In a robot's base, ten cables make a loose loop that twists as the robot swings. One end of the loop must be held still, so that no plug feels the twist.

- The cables pass through a slit rubber bush for a 42 mm seat: 43.8 mm across when free, 14 mm long, with a 48 mm flange. It has to be squeezed all round. The cables are drawn in before their plugs are fitted.
- Two hexagon posts reach in from the connector lid, 38 mm above and below the bush's centre. Each ends in an M8 stud 12 mm long.
- The part goes in and out with the lid, through a mouth 166 mm wide and 126 mm high. The bush's centre lies 31 mm beside and 12 mm below the mouth's centre. Behind the mouth a boss hangs from the roof, down to 52 mm above the bush's centre.
- Twist: 165° each way, all day.
- Dry room. Yearly quantity 300.

The job comes down to one hole and two threads in a stiff plate. It is laser-cut from 12 mm S235, tapped and painted. The thickness gives each post's 12 mm stud its full thread, and the 14 mm bush a long seat.

The 42 mm hole is closed, not split. The bush is slit, so it goes round the cables first and is then pushed in, and the plate squeezes it all round.

The plate is 96 mm high and 60 mm wide. Below the bush's centre the mouth leaves 63 - 12 = 51 mm, and above it the boss leaves 52. The plate takes 48 each way, so it passes with the lid. That leaves 9 mm of steel beside the hole and 13 mm between hole and threads. The 12 mm corner radii keep the ends from catching cables on the way in.

The model, in build123d:

```python
"""Harness clamp."""

import math
from collections import namedtuple
from typing import NamedTuple
from build123d import *

def sizes(**named):
    return namedtuple("Sizes", named)(**named)


PITCH = {3: 0.5, 4: 0.7, 5: 0.8, 6: 1, 8: 1.25, 10: 1.5, 12: 1.75, 16: 1.5}  # M16 is a fine thread
TAP_DRILL = {3: 2.5, 4: 3.3, 5: 4.2, 6: 5, 8: 6.8, 10: 8.5, 12: 10.2, 16: 14.5}
DRILL_POINT = 140
HARNESS_CLAMP = sizes(long=96, wide=60, thick=12, posts=76, at=(-31, -12))  # on the lid, and comes out with it
CLAMP_POST = sizes(thread=8, across=13, long=110, stud=12, tapped=16)
SLEEVE = sizes(seat=50, tube=52, bore=42, foot=177, track=195, top=372)  # the cable sleeve at the loop's other end; its bore is also the bush's seat
HARNESS_SEAL = sizes(seat=SLEEVE.bore, flange=48, long=14, over=0.9)


def polar(radius, angle, about=(0, 0)):
    return about[0] + radius * math.cos(math.radians(angle)), about[1] + radius * math.sin(math.radians(angle))


def circle(diameter, count, start=0):
    return tuple(polar(diameter / 2, start + 360 * k / count) for k in range(count))


def up(z, x=0, y=0):
    return Plane((x, y, z), (1, 0, 0), (0, 0, 1))


def outline(points, plane=Plane.XY, radius=0):
    """A polygon; a corner's third number, or else radius, rounds it."""
    with BuildSketch(plane) as sketch:
        with BuildLine():
            radii = [p[2] if len(p) > 2 else radius for p in points]
            if any(radii):
                FilletPolyline([p[:2] for p in points], radius=radii, close=True)
            else:
                Polyline([p[:2] for p in points], close=True)
        make_face()
    face = sketch.sketch.face()
    return face if face.normal_at().dot(plane.z_dir) > 0 else -face


def turned(points):
    """A half section of (radius, z) points, revolved about Z."""
    with BuildPart() as part:
        revolve(outline(points, Plane.XZ), Axis.Z)
    return part.part


def put(shape, *places, mode=Mode.ADD):
    with Locations(*places):
        add(shape, mode=mode)


def point(diameter):
    return diameter / 2 / math.tan(math.radians(DRILL_POINT / 2))


class Tapped(NamedTuple):
    """Tapped holes, drilled three pitches past the thread, or on to the depth of a port."""

    plane: Plane
    spots: tuple
    thread: int
    depth: float
    port: float = 0

    @property
    def drilled(self):
        return self.port or self.depth + 3 * PITCH[self.thread]

    def tool(self):
        major, core = self.thread / 2, TAP_DRILL[self.thread] / 2
        return turned([(0, 1), (major, 1), (major, -self.depth), (core, -self.depth), (core, -self.drilled), (0, -self.drilled - point(2 * core))])


def places(feature, lift=0):
    """Where each of a feature's holes lies, lift above its plane."""
    return [feature.plane.location * Pos(x, y, lift) for x, y in feature.spots]


def machine(*features):
    for feature in features:
        put(feature.tool(), *places(feature), mode=Mode.SUBTRACT)


def holes(diameter, spots):
    with Locations(*spots):
        Circle(diameter / 2, mode=Mode.SUBTRACT)


def plate(sketch, thick, *features):
    with BuildPart() as part:
        extrude(sketch, thick, dir=(0, 0, 1))
        machine(*features)
    return part.part


CLAMP_THREADS = Tapped(up(HARNESS_CLAMP.thick), circle(HARNESS_CLAMP.posts, 2, 90), CLAMP_POST.thread, HARNESS_CLAMP.thick + 3)


def clamp_flat():
    with BuildSketch() as sketch:
        RectangleRounded(HARNESS_CLAMP.wide, HARNESS_CLAMP.long, 12)
        holes(HARNESS_SEAL.seat, [(0, 0)])
    return sketch.sketch


result = plate(clamp_flat(), HARNESS_CLAMP.thick, CLAMP_THREADS)
```
